- Closes the front of a rover's electronics box and carries its sample lift. One a year.
- Positions are (toward the rover's right, up) in mm from the middle of the outer face.
- The box is 212 high; its side walls stand 410 apart, with 4.5 mm screw holes at heights ±26 and ±78, 5 behind the outer face.
- Floor and deck butt against the inside, with M4 threads at (±50, ±101) and (±130, ±101).
- Lift brackets outside have M5 threads at (±169.5, -78 and -54) and (±165, 62 and 84). A lower bracket pulls forward with up to 600 N.
- Two 80 mm fans inside and their filters outside, sharing M4 screws on a 71.5 mm square, centred at (±102, -16).
- M16 x 1.5 cable sockets at (±176, 29) and (-176, -4).
- Scanner: M4 screws at (±20, -60 and -48); its plug needs an 18 mm way at (17, -29).
- Outdoors, showers; weight matters.

The lift and the sockets need thickness at the sides, while the fans need only a skin in the middle. So I mill the wall from 10 mm 6061-T6 plate, 410 x 212 mm.

Two pockets, 140 x 180 mm and 6 mm deep, leave a 4 mm skin and take out about 0.8 kg. They are cut from the inside, so the outer face stays flat for brackets and filters. A 12 mm rib stands between them.

Outboard of the pockets, 59 mm on each side keep the full 10 mm. All eight bracket screws pass there, and the M16 threads get 10 mm of depth, so the sockets need no nuts.

The same thickness takes M4 threads 12 mm deep in both ends, which saves corner brackets to the side walls. The fan openings are 76 mm, leaving an edge for the fan's frame to seat on. Pocket corners have a 12 mm radius, so a stout cutter can clear them.

Milled edges are sharp and can cut a hand. Only pieces under 300 mm long are tumbled, so on this wall I chamfer the plate's edges, the mouths of the pockets and both rims of the fan openings by 0.3 mm.

The part in CadQuery (millimetres):

```python
"""Front wall, lying on its outer face: x points to the rover's right, y up and z into the box, from the middle of that face.

The heights of floor, fans, lift, sockets and scanner are given above the ground; on_wall counts them from the wall's middle.
"""

from math import radians, tan
import cadquery as cq

SIDES = (-1, 1)  # left, right
PITCH = {3: 0.5, 4: 0.7, 5: 0.8, 6: 1, 8: 1.25, 10: 1.5, 16: 1.5}  # ISO coarse; M16 x 1.5 for the sockets
CLEAR = {3: 3.4, 4: 4.5, 5: 5.5, 6: 6.6, 8: 9}


def both(*values):
    return [s * v for v in values for s in SIDES]


def grid(xs, ys):
    return [(x, y) for x in xs for y in ys]


BODY_W = 430
BODY_H = 212
FLOOR_Z = 270
PLATE = 10
SIDE_Y = BODY_W / 2
IN_Y = SIDE_Y - PLATE
IN_Z = BODY_H / 2 - PLATE
MID_Z = FLOOR_Z + BODY_H / 2
ROW_Y = both(50, 130)
ROW_Z = BODY_H / 2 - PLATE / 2
COLUMN_Z = both(26, 78)
EDGE_THREAD = 12
EDGE_BREAK = 0.3  # the chamfer on cut edges that a hand meets; the wall is too long to be tumbled
SKIN = 4
WALL_POCKET_R = 12
SOCKET_D = 16
FAN = 80
FAN_PITCH = 71.5
FANS = grid(both(102), (360,))
FAN_SCREWS = [(y + u, z + v) for y, z in FANS for u, v in grid(both(FAN_PITCH / 2), both(FAN_PITCH / 2))]
AIRWAY = 4
LIFT = (-342, 286)
LINK_RISE = 166
UPPER = (LIFT[0], LIFT[1] + LINK_RISE)
FRAME_Y, FRAME_T, PIVOT_GAP = 164, 6, 8
FRAME_OUT = FRAME_Y + FRAME_T
ARM_Y = FRAME_OUT + PIVOT_GAP + 1.2
BRACKET_T, BRACKET_SCREWS = 16, (12, 36)
BRACKET_Y = ARM_Y - 1.7 - BRACKET_T
STAY_T, STAY_SCREWS = 10, (-14, 8)
WALL_SOCKETS = [(-176, 405), (176, 405), (-176, 372)]  # left jaw actuator, right one, grabber camera
SCANNER_SCREWS, SCANNER_LEAD, SCANNER_WAY = grid(both(20), (316, 328)), (17, 347), 18  # the way passes an RJ45 plug


def edge_thread(d=4, depth=EDGE_THREAD):
    """A blind tapped hole along +x from the origin, ending in the drill's point."""
    pilot_r = (d - PITCH[d]) / 2
    pilot_depth = depth + 3 * PITCH[d]
    return (
        cq.Workplane("XY")
        .polyline([
            (0, 0),
            (0, d / 2),
            (depth, d / 2),
            (depth, pilot_r),
            (pilot_depth, pilot_r),
            (pilot_depth + pilot_r / tan(radians(59)), 0),
        ])
        .close()
        .revolve(360, (0, 0, 0), (1, 0, 0))
    )


def on_wall(points):
    return [(y, z - MID_Z) for y, z in points]


BRACKET_BOLTS = grid(both(BRACKET_Y + BRACKET_T / 2), [LIFT[1] + w for w in BRACKET_SCREWS])
STAY_BOLTS = grid(both(FRAME_OUT - STAY_T / 2), [UPPER[1] + w for w in STAY_SCREWS])
END_SCREWS = grid(ROW_Y, both(ROW_Z))
FRONT_POCKETS = [(xs, both(IN_Z - 6)) for xs in ((-146, -6), (6, 146))]

wall = (
    cq.Workplane("XY")
    .box(2 * IN_Y, BODY_H, PLATE, centered=(True, True, False))
    .edges()
    .chamfer(EDGE_BREAK)
)

for (x0, x1), (y0, y1) in FRONT_POCKETS:
    pocket = (
        cq.Workplane("XY", origin=((x0 + x1) / 2, (y0 + y1) / 2, SKIN))
        .rect(x1 - x0, y1 - y0)
        .extrude(PLATE - SKIN)
        .edges("|Z")
        .fillet(WALL_POCKET_R)
    )
    wall = wall.cut(pocket)

# the pockets' mouths
wall = (
    wall.faces(">Z")
    .edges(cq.selectors.BoxSelector((-150, -IN_Z, PLATE - 1), (150, IN_Z, PLATE + 1)))
    .chamfer(EDGE_BREAK)
)

wall = (
    wall.faces(">Z")
    .workplane(origin=(0, 0, PLATE))
    .pushPoints(END_SCREWS + on_wall(SCANNER_SCREWS + FAN_SCREWS))
    .hole(CLEAR[4])
    .pushPoints(on_wall(BRACKET_BOLTS + STAY_BOLTS))
    .hole(CLEAR[5])
    .pushPoints(on_wall(WALL_SOCKETS))
    .hole(SOCKET_D)
    .pushPoints(on_wall([SCANNER_LEAD]))
    .hole(SCANNER_WAY)
    .pushPoints(on_wall(FANS))
    .hole(FAN - AIRWAY)
)

for y in COLUMN_Z:
    thread = edge_thread().translate((-IN_Y, y, PLATE / 2))
    wall = wall.cut(thread).cut(thread.mirror("YZ"))

# the widest circles: the fan openings' rims
wall = wall.edges(cq.selectors.RadiusNthSelector(-1)).chamfer(EDGE_BREAK)

result = wall
```
